- Keeps fingers out of a running blower wheel when someone has opened the service grille and reaches round the housing.
- It lies on the flat flange of the blower's inlet ring, which is the datum. That flange is flat from 150 to 180 mm diameter; inside it the inlet narrows to 128 mm.
- Behind the datum, the blades are exposed from 13 mm onward, round the edge of the inlet. The end of the spinning rotor, 102 mm across, lies 22 mm behind.
- A closed wall stands 40.8 mm in front of the datum. The air comes in through that space, so most of it must stay free.
- Air flow is 0.106 m³/s and should be hindered as little as possible.
- A hand may lean on the part.
- Coarsely filtered air at 10 to 35 °C, with an H14 filter downstream.
- 800 pieces a year.

Two demands pull against each other: gaps too narrow for a finger, and little resistance to the air. I cut seven ring-shaped gaps, each 5.8 mm wide. Between them stand rings 2.5 mm wide, tied together by twelve spokes of the same width.

The blades are so near that they set the width of the gaps. ISO 13857 asks for 20 mm behind slots of 6 to 8 mm, and the blades are exposed from 13 + 2.3 = 15 mm behind the guard's face, so gaps of 8 mm would be 5 mm short. Up to 6 mm wide, 10 mm is enough; I stay 0.2 mm below that for the tolerance of the laser cut. That the gaps stop a finger before the blades is still to be tested.

About 10,800 mm² stay open, so the air passes at 0.106 / 0.0108 = 9.8 m/s, a fifth faster than in the inlet behind. Six gaps of 8 mm would leave about 12,000 mm² and 8.8 m/s; the difference is the price of keeping fingers off the blades. The middle is a plain disc of 39 mm, since the rotor blocks the way there anyway.

The sheet is 2.28 mm thick, which makes rings and spokes nearly square in section. In 0.91 mm sheet they would be (2.28 / 0.91)³ = 16 times less stiff.

A flat laser-cut blank needs no tool. Its rim, from 150 to 180 mm, matches the flange and is spot-welded to it. Galvanised steel suits a place before the final filter.

The model, in CadQuery:

```python
"""Inlet guard. Rings and spokes that keep fingers out of the wheel while the grille stands open."""

import cadquery as cq

INLET_R, INLET_BELL, INLET_FLANGE_R = 65, 10, 90
GUARD_RINGS, GUARD_SPOKES, GUARD_PITCH, GUARD_WEB, GUARD_T = 7, 12, 8.3, 2.5, 2.28  # pitch less web leaves gaps of 5.8, which must stay within 6

guard = cq.Workplane("XY").circle(INLET_FLANGE_R).extrude(GUARD_T)

for k in range(GUARD_RINGS):
    gap = (
        cq.Workplane("XY")
        .circle(INLET_R + INLET_BELL - k * GUARD_PITCH)
        .circle(INLET_R + INLET_BELL - (k + 1) * GUARD_PITCH + GUARD_WEB)
        .extrude(GUARD_T)
    )
    guard = guard.cut(gap)

spoke = cq.Workplane("XY").rect(2 * (INLET_R + INLET_BELL) + 4, GUARD_WEB).extrude(GUARD_T)
for i in range(GUARD_SPOKES // 2):
    guard = guard.union(spoke.rotate((0, 0, 0), (0, 0, 1), i * 360 / GUARD_SPOKES))

result = guard
```
